Four solar strings return to one point in a combiner box. This bar joins their negative leads to a single output lead.

It lies in a plastic base, in a pocket 13 mm wide and 42.6 mm long, on two ribs. Heights count from the ribs' tops, lengths from the pocket's middle. Ribs in the snap-on cover end at 12.95 mm.

Wires enter through tubes in the base, all centred 4.5 mm up:
- string leads, 2.5 mm² with ferrules, from the left at 8.5 and 17 mm to either side of the middle;
- the output lead, 16 mm², from the right at the middle. Its ferrule is 6.2 mm across and ends 3.5 mm past the bar's centre line.

Each wire is fitted by hand and must come loose on its own, from the front. A string gives up to 15 A, so 60 A leave. The air inside reaches about 60 °C. We build 4,000 boxes a year, with one bar in each.

Clamp screws need depth of thread, and that sets this bar's section more than current does. It is 12.7 mm square C360 brass, a stock size that cuts and taps easily. It is sawn to 42 mm, drilled, tapped and tinned, and drops into the pocket with 0.3 mm to spare across and 0.6 mm along.

Five cross bores meet the tubes, 4.5 mm above the underside. The string bores are 4.5 mm wide under M4 screws. The output's is 6.5 mm under an M6, for its 6.2 mm ferrule, which reaches 0.5 mm past the screw's edge. Above the bores, about 6 mm of brass is left for the M4 threads and 5 mm for the M6. All the screws are turned from the front, each for its own wire.

Two strings reach the middle from each side. Where a string bore and its thread cut the section, 161 - 57 - 24 = 80 mm² is left, so the bar runs at 30/80 = 0.4 A/mm² and adds hardly any heat.

The part in FreeCAD (millimetres):

```python
"""Negative bar. Its z counts from the underside of the plastic base, 5 below the ribs' tops."""

import FreeCAD as App
import Part
from FreeCAD import Vector

BAR, BAR_L, WAY_Z = 12.7, 42, 9.5
BAR_Z = 5
WAY_PITCH = 8.5
STRING_WAYS = [n * WAY_PITCH for n in (2, 1, -1, -2)]
WAYS = [(y, 4.5, 4) for y in STRING_WAYS] + [(0, 6.5, 6)]  # place, bore, clamp screw

bar = Part.makeBox(BAR, BAR_L, BAR, Vector(-BAR / 2, -BAR_L / 2, BAR_Z))
for y, bore, screw in WAYS:
    bar = bar.cut(Part.makeCylinder(bore / 2, BAR, Vector(BAR / 2, y, WAY_Z), Vector(-1, 0, 0)))
    bar = bar.cut(Part.makeCylinder(screw / 2, BAR, Vector(0, y, WAY_Z)))

result = bar
Part.show(result)
```
